Three fan motors stand on top of our oven's hood, and two fume flues rise between them. Design the roof and ends of the cover over them.

Datum: the middle of the hood's flat top, which is 960 mm long; x runs lengthwise. The motors are at x = 0 and ±295. They are 46 high, and their feet reach 48 mm from their centres along x.

Separate plates, 1.2 thick, close the cover's front and back, 200 mm apart over their outer faces. They take their outline from your part.

The flues are at x = ±147.5, each in a soft lagging sleeve about 62 across. Round each, on your part, stand a collar (bore 61.1, outside 63.5) and a duct stack 124 across. Between collar and stack your surface is the floor of a gutter for condensed flux, so it must be unbroken there.

The hood's top may reach 94 °C. The hood leans back 45° when opened, with flexible ducts attached. One per oven, 400 a year.

Roof and ends are one strip of 1.2 mm DC01, laser-cut and folded down at both ends. That leaves no seam between roof and ends. The strip is 197.6 wide, which fits between plates 200 apart outside. The cover is welded, then powder-coated.

It stands 60 high. Less its own sheet, that leaves 60 - 1.2 - 46 = 12.8 mm of air over the motors.

It is 760 long. The outer motors' feet end at x = 343, so they have 36 mm to the end walls. The ends have 25 mm bevels, which begin at x = 355, beyond the feet.

Two holes of 61.1 mm match the collars' bore. The lagging is slightly larger and fills them, so little warm air escapes round the flues. The sheet is otherwise whole: the ring between collar and stack has no hole or seam through which flux could drip onto the motors. Each stack has 37 mm of flat sheet in front of it and behind it.

The part in CadQuery (millimetres):

```python
"""Cover top."""

import cadquery as cq

SKIN = 1.2  # painted panels
PLATE = 5
COVER_L, COVER_W, COVER_H, COVER_CHAMFER = 760, 200, 60, 25
COLLAR_D = 63.5
ZONE = 295
FLUE_XS = (-ZONE / 2, ZONE / 2)

COVER_PROFILE = [(COVER_L / 2, 0), (COVER_L / 2, COVER_H - COVER_CHAMFER), (COVER_L / 2 - COVER_CHAMFER, COVER_H),
                 (COVER_CHAMFER - COVER_L / 2, COVER_H), (-COVER_L / 2, COVER_H - COVER_CHAMFER), (-COVER_L / 2, 0)]

# Folded sheet; bends have an inside radius of SKIN.
top = (
    cq.Workplane("XZ")
    .polyline(COVER_PROFILE)
    .close()
    .extrude(COVER_W / 2 - SKIN, both=True)
    .edges("|Y and (not <Z)")
    .fillet(2 * SKIN)
    .faces("<Z or |Y")
    .shell(-SKIN)
)

top = (
    top.faces(">Z")
    .workplane(origin=(0, 0, COVER_H))
    .pushPoints([(x, 0) for x in FLUE_XS])
    .hole(COLLAR_D - 2 * SKIN, PLATE)
)

result = top
```
